We need a support for a long trip bar that rides along on a machine's carriage and works a swinging stop.

Take the carriage's vertical pad as datum, at the level of its guide rod's axis:
- The pad has two M10 threads at that level, 60 apart along the travel.
- The bar is 20 wide and 25 high and runs along the travel. Its underside is 109 above the datum, its centreline 36 out from the pad.
- In the bar, over the middle of the pad's threads, is an 11 mm hole, with an M8 thread 30 to each side.
- Two fixed sheets stand beside the travel. A console's back is 54 out from the pad. A splash wall stands 18 to 20 out, its top 88 above the datum; at the forward end of the travel it ends 34 ahead of the middle of the pad's threads.
- The bar and what it carries weigh about 2.5 kg, mostly overhanging forward: 5 N m at the support.
- The stop pushes the bar's cam sideways with about 30 N, 290 ahead of the support. The cam should give way by no more than 0.3 mm.

Coolant splashes, travel up to 100 mm/s. 400 a year.

Stiffness decides this one, not strength. The side push of 30 N at 290 mm twists the support about its upright with 8.7 N m.

I bend it from one 10 mm plate of S235, 90 mm wide: an upright against the pad and a flange outward under the bar. Over the 100 mm between bolts and flange, the upright twists by 8700 x 100 / (80 000 x 28 000) = 0.0004 rad, which moves the cam 0.11 mm. The bar itself bends by another 30 x 290³ / (3 x 210 000 x 16 700) = 0.07 mm, so the cam gives way by 0.18 mm of the 0.3 allowed. A 5 mm plate would be eight times softer, at 0.9 mm for the twist alone.

The 90 mm width also takes holes 60 apart on both faces: two for M10 into the pad, two for M8 up into the bar, and one between them for an M10 bolt through the bar. The bolts into the pad need hexagon heads, 6.4 high, and no washers: they pass the splash wall with 1.6 mm to spare, where a cap screw's head, 10 high, would strike it. The flange ends 50 out, 4 mm short of the console. The inside bend radius is 15, one and a half times the thickness, so that the thick plate doesn't crack. One laser-cut blank, one bend and three drilled holes make it, without a weld to pull it out of square. The flange's holes are drilled after bending, as their edges come within 5.5 mm of the bend and would be drawn out of round. The flange is too short for the usual 80 mm die, so it is bent over one of 63, with a punch of 15 mm radius: a sharper one would leave the bend at about 10.

CAD program (OpenSCAD, mm):

```openscad
// Bar bracket. Origin on the face of the carriage's pad, midway between its two threads.
// y points up, z runs along the travel, and the bar lies toward -x.

$fn = 96;

AXIS_Y = 50;
ROD_SPAN = 240;
ROD_Z = 705;
ROD_YS = [AXIS_Y - ROD_SPAN / 2, AXIS_Y + ROD_SPAN / 2];
STOP_ROD_Y = -100;
EAR_AT = [-30, 28];
EAR_R = 6;
BAR_W = 20;
BAR_Z = 814;
BAR_Y = STOP_ROD_Y + EAR_AT[0] - EAR_R - BAR_W / 2;
BRACKET_T = 10;
BRACKET_W = 90;
BRACKET_BOLTS = [-30, 30];
BRACKET_PAD = 40;  // the pad from the guide rod's axis
CLEAR_8 = 9;    // clearance hole for M8
CLEAR_10 = 11;  // clearance hole for M10
eps = 0.01;

top = BAR_Z - ROD_Z;
out = BAR_Y - ROD_YS[0] + BRACKET_PAD;
t = BRACKET_T;
r = 1.5 * t;  // inside radius of the bend

function arc(c, r, from, to, n = 24) =
    [for (i = [0 : n]) let (a = from + (to - from) * i / n) c + r * [cos(a), sin(a)]];

module profile() {
    bend = [-r - t, top - r - t];
    polygon(concat(
        [[0, -16]],
        arc(bend, r + t, 0, 90),
        [[out - 14, top], [out - 14, top - t]],
        arc(bend, r, 90, 0),
        [[-t, -16]]
    ));
}

// Hole through the upright leg, along x
module leg_bore(d, y, z) {
    translate([-t - eps, y, z])
        rotate([0, 90, 0])
            cylinder(d = d, h = t + 2 * eps);
}

// Hole through the top flange, along y
module flange_bore(d, x, z) {
    translate([x, top - t - eps, z])
        rotate([-90, 0, 0])
            cylinder(d = d, h = t + 2 * eps);
}

difference() {
    linear_extrude(height = BRACKET_W, center = true)
        profile();
    for (z = BRACKET_BOLTS)
        leg_bore(CLEAR_10, 0, z);
    flange_bore(CLEAR_10, out, 0);
    for (z = BRACKET_BOLTS)
        flange_bore(CLEAR_8, out, z);
}
```
